- Keeps the end turns of a 220 V servo motor's coils off the steel core and in shape while they are wound.
- Datum: core end face and shaft axis.
- Core: bore 77; twelve teeth 11 wide, their sides ending 53 from the axis; six 3 mm holes at radius 57, 60 degrees apart, the first in line with a tooth.
- Coils: one per tooth, from 42.1 to 52.8 mm out, piled up to 7.5 mm high on this piece; two 0.9 mm wires, wound under tension.
- Rotor of 75 mm passes through.
- Front shield: beyond 10.5 mm from the core, stay inside radius 57.5; nothing beyond 17 mm.
- Later dipped in varnish; hot in service.
- 20,000 a year.

Twelve saddles, their cheeks and the locating pegs would be slow to fit singly, so one moulding covers the whole core end. Glass-filled PA6 of V0 grade stays stiff under wire tension and resists flame.

Each saddle is 3 mm thick and 10.8 mm wide, just inside the tooth, with 1.2 mm radii so that the wire does not bend over a sharp edge. An inner and an outer cheek stand 11 mm from the core, above the coil's 3 + 7.5 mm. The outer ones reach radius 56 at their corners and clear the shield. The bore is 78 mm, set back from the core so that it never narrows the rotor's path.

Six tapered pegs of 2.3 mm locate it in the 3 mm holes, and the varnish then bonds it. The mould parts at the core face. Cheeks taper by 0.6 degrees for release.

The model, in FreeCAD:

```python
"""End insulator. It covers the end of each tooth, and has a cheek on either side of each coil."""

from math import cos, degrees, radians, sin, tan
import FreeCAD as App
import Part
from FreeCAD import Vector

FIN_DRAFT = 0.6
TEETH = 12
TOOTH_W = 11
TOOTH_ROOT = 53
SLOT_TOP = 41
TOOTH_ANGLE = 360 / TEETH
STACK_HOLE_R = 57
INSULATOR_T, INSULATOR_H, INSULATOR_D, INSULATOR_BORE, CHEEK_T = 3, 11, 117, 78, 1.8
PEG_D, PEG_L = 2.3, 3
COIL_FROM = 42.1
UP = Vector(0, 0, 1)


def turned(point, angle):
    """The point turned about the origin."""
    c, s = cos(radians(angle)), sin(radians(angle))
    return point[0] * c - point[1] * s, point[0] * s + point[1] * c


def outline(points):
    """A face through the points."""
    return Part.Face(Part.makePolygon(points + [points[0]]))


def drafted(points, z, height):
    """A solid on the counterclockwise points at z, its sides leaning in by the draft."""
    inset = height * tan(radians(FIN_DRAFT))
    corners = [Vector(x, y, z) for x, y in points]
    count = len(corners)
    inward = [UP.cross(corners[(i + 1) % count] - corners[i]).normalize() for i in range(count)]
    faces, tops, arcs = [outline(corners)], [], []
    for i, corner in enumerate(corners):
        before, after = inward[i - 1], inward[i]
        above = corner + UP * height
        if before.cross(after).z > 0:
            top = above + (before + after) * (inset / (1 + before.dot(after)))
            tops.append((top, top))
            arcs.append([])
        else:
            # an inner corner opens into a cone
            start, end = above + before * inset, above + after * inset
            middle = above + (before + after).normalize() * inset
            tops.append((start, end))
            arcs.append([Part.Arc(start, middle, end).toShape()])
            faces.append(Part.makeLine(corner, end).revolve(corner, UP, degrees(before.getAngle(after))))
    rim = []
    for i in range(count):
        j = (i + 1) % count
        start, end = tops[i][1], tops[j][0]
        rim += arcs[i] + [Part.makeLine(start, end)]
        faces.append(outline([corners[i], corners[j], end, start]))
    faces.append(Part.Face(Part.Wire(rim)))
    return Part.makeSolid(Part.makeShell(faces))


HALF_SLOT = TOOTH_ANGLE / 2
STACK_HOLES = [turned((STACK_HOLE_R, 0), 2 * k * TOOTH_ANGLE) for k in range(TEETH // 2)]

bore, side, cheek = INSULATOR_BORE / 2, TOOTH_W / 2 - 0.1, COIL_FROM - 0.2
tip = drafted([(bore, -7.5), (bore + 1.1, -7.5), (SLOT_TOP, -side + 0.6), (cheek, -side + 0.6), (cheek, side - 0.6), (SLOT_TOP, side - 0.6), (bore + 1.1, 7.5), (bore, 7.5)], 0, INSULATOR_H)

saddle_points = [(-side, 0), (side, 0), (side - 0.05, INSULATOR_T), (0.05 - side, INSULATOR_T)]
saddle_l = TOOTH_ROOT - bore - 1
saddle = outline([Vector(bore + 1, y, z) for y, z in saddle_points]).extrude(Vector(saddle_l, 0, 0))
top_edges = [e for e in saddle.Edges if e.BoundBox.XLength > saddle_l / 2 and e.CenterOfMass.z > INSULATOR_T / 2]
saddle = saddle.makeFillet(1.2, top_edges)

cheek_in, cheek_out = TOOTH_ROOT + 0.1, TOOTH_ROOT + 0.1 + CHEEK_T
outer_cheek = drafted([(cheek_in, -TOOTH_W), (cheek_out, -TOOTH_W), (cheek_out, TOOTH_W), (cheek_in, TOOTH_W)], INSULATOR_T, INSULATOR_H - INSULATOR_T)

root_corner = (TOOTH_ROOT / cos(radians(HALF_SLOT)), 0)
root = outline([Vector(*turned(root_corner, HALF_SLOT + k * TOOTH_ANGLE), 0) for k in range(TEETH)])
insulator = Part.makeCylinder(INSULATOR_D / 2, INSULATOR_T).cut(root.extrude(Vector(0, 0, INSULATOR_T)))

pieces = []
for k in range(TEETH):
    for piece in (saddle, tip, outer_cheek):
        pieces.append(piece.rotated(Vector(0, 0, 0), UP, k * TOOTH_ANGLE))
for x, y in STACK_HOLES:
    pieces.append(Part.makeCone(PEG_D / 2 - 0.1, PEG_D / 2, PEG_L, Vector(x, y, -PEG_L)))

result = insulator.fuse(pieces).removeSplitter()
Part.show(result)
```
